A 4 m washing head hangs from two upright cheek plates, which are bolted to the sides of its main beam. The beam's wall is too thin to hold the bolts by itself. This part gives them a hold, one on each side.

- The beam is a tube 120 mm wide and 80 mm high, with a 5 mm wall and 10 mm corner radii.
- The cheeks are 10 mm thick, with inner faces 144 mm apart, centred on the beam.
- Each cheek has four M10 x 20 bolts in a row, 43 mm above the beam's underside, at -270, -80, 110 and 300 mm from the beam's middle.
- The head weighs 405 kg wet. Its tilt drive adds up to 3.5 kN m, shared by both sides.
- Constant spray.
- 60 a year.

The thickness follows from the gap: (144 - 120) / 2 = 12 mm. That suits the bolts. Past a 10 mm cheek, an M10 x 20 has 10 mm left, which is more than six turns of thread, and it stops 2 mm short of the beam. The beam's own 5 mm wall would give about three turns.

The tilt drive loads the outer bolts most, with about 2.8 kN each. With the head's weight that makes at most 3.3 kN, which friction under a tight M10 can hold.

The pad is 660 mm long, 45 mm past the end bolts, so the load enters the thin tube over a long seam. At 58 mm high it leaves 14 mm below and 8 mm above for welding. It is cut from S355 plate by laser, and the four holes are tapped M10 right through.

The model, in OpenSCAD:

```openscad
// Spine pad. x runs along the beam from its middle; y runs up from the roller's axis, so the beam's underside is at y = 450.

$fn = 96;

PLATE = 12;  // the pad's thickness
CHEEK_BOLTS = [for (x = [-270, -80, 110, 300]) [x, 493]];

eps = 0.01;

module rect(x0, x1, y0, y1, r) {
    translate([x0 + r, y0 + r])
        offset(r = r)
            square([x1 - x0 - 2 * r, y1 - y0 - 2 * r]);
}

module holes(d, points) {
    for (p = points)
        translate([p[0], p[1], -eps])
            cylinder(d = d, h = PLATE + 2 * eps);
}

difference() {
    linear_extrude(height = PLATE)
        rect(CHEEK_BOLTS[0][0] - 45, CHEEK_BOLTS[len(CHEEK_BOLTS) - 1][0] + 45, 464, 522, 4);
    holes(10, CHEEK_BOLTS);
}
```
